Operators want to see at a glance whether the rotary table stands near zero. The fixed base already has an upright index line, 24 mm long and 1.2 mm wide. Please design the small marker on the turning skirt that is read against it. An encoder does the exact positioning, so this is only for the eye.

The skirt has a flat, 147 mm wide and 25 mm high, 902 mm from the table's axis. From the middle of that flat, two M6 threads, 12 mm deep, lie at ±17 mm to the sides. The base's line runs from 17 to 41 mm below the same point, on a surface 22 mm further in.

Coolant and chips fall on the marker all shift, and it gets wiped with dirty rags. It carries no load. Make it for 20 tables a year, one on each.

The mark must stay readable under coolant, chips and wiping, so it is engraved and not printed. Stainless 304 needs no paint that could fill the line.

The plate is 56 x 24 mm, which fits the flat's height with 0.5 mm to spare at top and bottom. It is laser cut from 2 mm sheet after engraving, then deburred. The line is 0.3 mm deep, so 1.7 mm of metal remains behind it.

The line is 20 mm long and upright, and ends 7 mm above the base's line. At 0.45 mm it is narrower than the 1.2 mm line below, so the eye can judge the equal margins on both sides. Its width covers 0.45 / 904 rad, or 1.7 arcminutes, fine enough for a visual check.

The two 6.6 mm holes let the plate shift 0.3 mm each way before the screws are tightened, to set the line to the encoder's zero.

CAD program (OpenSCAD, mm):

```openscad
// Zero plate.

$fn = 96;

CLEAR_M6 = 6.6;  // ISO 273
ZERO_PLATE = [56, 24];
ZERO_R = 2;
ZERO_T = 2;
ZERO_SCREW_X = 17;
ZERO_LINE = [20, 0.45];
ZERO_LINE_DEPTH = 0.3;
eps = 0.01;

module plate() {
    difference() {
        linear_extrude(ZERO_T)
            difference() {
                offset(r = ZERO_R)
                    square(ZERO_PLATE - 2 * [ZERO_R, ZERO_R], center = true);
                for (x = [-ZERO_SCREW_X, ZERO_SCREW_X])
                    translate([x, 0])
                        circle(d = CLEAR_M6);
            }

        // the engraved zero line
        translate([0, 0, ZERO_T - ZERO_LINE_DEPTH])
            linear_extrude(ZERO_LINE_DEPTH + eps)
                square([ZERO_LINE[1], ZERO_LINE[0]], center = true);
    }
}

plate();
```
